- Holds a laser scanner and a depth camera at the front of a mobile robot, both in fixed aim. 60 a year.
- Datum: on the floor plate, midway between two M4 threads at x ±40 mm; y forward, z up.
- Depth camera, 0.08 kg: its back stands upright at y 23; two M3 threads at x ±22.5, z 25.5.
- Scanner, 0.15 kg, 56 mm across: it stands on a level face at z 52.5, axis at y −2; two M3 threads at x ±15 in its underside.
- Room: a computer begins at y −34, and another plate lies at z 67.
- Both sensors are fitted on the bench before the bracket goes in.
- Shocks of about 3 g at door sills.

Two faces at right angles and a foot: that is one strip of sheet with two bends. I use 5052-H32, which bends without cracking, laser-cut with all its holes. The inside radius is one and a half times the thickness.

The strip is 60 mm wide and forms a C that opens to the rear, so the camera's screws can be reached from behind. The shelf runs back to y −29, under most of the scanner and clear of the computer. The foot widens to 96 mm to bring its two M4 screws out beside the upright.

The scanner's screws come from below, where the foot is in the way. Two 9 mm holes in the foot let the driver through on the bench.

At 3 g the scanner weighs 4.4 N. In sheet 3.04 mm thick, shelf and upright together give by about 0.02 mm, so the aim holds.

CAD program (build123d, mm):

```python
"""Sensor bracket. z = 0 on the floor plate, as in the brief; y = 0 is the robot's middle, 185 mm behind the brief's datum."""

from collections import namedtuple
from build123d import *

Castor = namedtuple("Castor", "d w h plate plate_t bolts bolt trail hub axle t race race_h at")
FRONT_CASTOR = Castor(75, 25, 100, (60, 60), 2.5, (48, 48), 6, 24, 28, 8, 2.5, 44, 9, at=(88, 174))  # carries the floor plate; only its height h is used here
FLOOR_Z = FRONT_CASTOR.h
FLOOR_T = 9.53
FLOOR_TOP = FLOOR_Z + FLOOR_T
DEPTH_Z = 135
SCANNER_Y = 183
SCANNER_Z = 162
SCANNER_HOLES = 30
BRACKET_T, BRACKET_Y, BRACKET_W, BRACKET_FOOT_W, BRACKET_FOOT, BRACKET_DEPTH = 3.04, 208, 60, 96, 34, 52
PITCH = {2: 0.4, 2.5: 0.45, 3: 0.5, 4: 0.7, 5: 0.8, 6: 1, 8: 1.25, 10: 1.5, 12: 1.5}
CLEAR = {2: 2.4, 2.5: 2.9, 3: 3.4, 4: 4.5, 5: 5.5, 6: 6.6}
HEAD = {2: 3.8, 2.5: 4.5, 3: 5.5, 4: 7, 5: 8.5, 6: 10}
DOWN = (Align.CENTER, Align.CENTER, Align.MAX)


def section(*points):
    """Half section of a round piece from (diameter, z) corners; a third number chamfers that corner."""
    corners = [Vector(p[0] / 2, 0, p[1]) for p in points]
    outline = []
    for k, (point, here) in enumerate(zip(points, corners)):
        beside = (corners[k - 1], corners[(k + 1) % len(corners)]) if len(point) > 2 else ()
        outline += [here + (other - here).normalized() * point[2] for other in beside] or [here]
    return Face(Wire.make_polygon(outline))


Holes = namedtuple("Holes", "spots d depth kind blind head sink", defaults=("drill", False, None, None))


def spots(points, z, way=1):
    return [Plane((x, y, z), (1, 0, 0), (0, 0, way)) for x, y in points]


def corners(dx, dy, at=(0, 0)):
    return sorted({(at[0] + sx * dx / 2, at[1] + sy * dy / 2) for sx in (-1, 1) for sy in (-1, 1)})


def for_screws(where, m, depth, head=None):
    """Clearance holes, counterbored if the head's depth is given."""
    return Holes(where, CLEAR[m], depth, head=(HEAD[m] + 0.5, head) if head else None)


def drill(*sets):
    """Cuts sets of holes into the part being built."""
    for h in sets:
        with Locations(*[spot.location for spot in h.spots]):
            if h.sink:
                add(Solid.revolve(section((0, 0.5), (h.sink + 1, 0.5), (h.d, (h.d - h.sink) / 2), (h.d, -h.depth), (0, -h.depth)), 360, Axis.Z), mode=Mode.SUBTRACT)
            else:
                Cylinder(h.d / 2, h.depth, align=DOWN, mode=Mode.SUBTRACT)
            if h.blind:
                core, deep = (h.d - PITCH[h.d], h.depth + 2 * PITCH[h.d]) if h.kind == "tap" else (h.d - 0.2, h.depth + 1) if h.kind == "ream" else (h.d, h.depth)
                add(Solid.revolve(section((0, 0), (core, 0), (core, -deep), (0, -deep - 0.3 * core)), 360, Axis.Z), mode=Mode.SUBTRACT)
            if h.head:
                Cylinder(h.head[0] / 2, h.head[1], align=DOWN, mode=Mode.SUBTRACT)


BRACKET_SCREWS = corners(BRACKET_FOOT_W - 16, 0, (0, SCANNER_Y + 2))


def bracket_path():
    """Middle line of the sensor bracket's sheet, (y, z) over the floor plate."""
    t = BRACKET_T / 2
    return [(BRACKET_Y - BRACKET_FOOT, t), (BRACKET_Y - t, t), (BRACKET_Y - t, SCANNER_Z - FLOOR_TOP - t), (BRACKET_Y - BRACKET_DEPTH, SCANNER_Z - FLOOR_TOP - t)]


def sensor_bracket_holes():
    back, scanner = [Plane((x, BRACKET_Y - BRACKET_T, DEPTH_Z - FLOOR_TOP), (1, 0, 0), (0, -1, 0)) for x in (-22.5, 22.5)], corners(SCANNER_HOLES, 0, (0, SCANNER_Y))
    return dict(foot=for_screws(spots(BRACKET_SCREWS, BRACKET_T), 4, BRACKET_T), camera=for_screws(back, 3, BRACKET_T),
                scanner=for_screws(spots(scanner, SCANNER_Z - FLOOR_TOP - BRACKET_T, -1), 3, BRACKET_T), driver=Holes(spots(scanner, BRACKET_T), 9, BRACKET_T))


with BuildPart() as bracket:
    with BuildSketch(Plane.YZ):
        with BuildLine():
            FilletPolyline(*bracket_path(), radius=1.5 * BRACKET_T + BRACKET_T / 2)
        trace(line_width=BRACKET_T)
    extrude(amount=BRACKET_W / 2, both=True)
    with Locations((0, BRACKET_Y - BRACKET_FOOT, 0)):
        Box(BRACKET_FOOT_W, BRACKET_FOOT - 12, BRACKET_T, align=(Align.CENTER, Align.MIN, Align.MIN))
    drill(*sensor_bracket_holes().values())

result = bracket.part
```
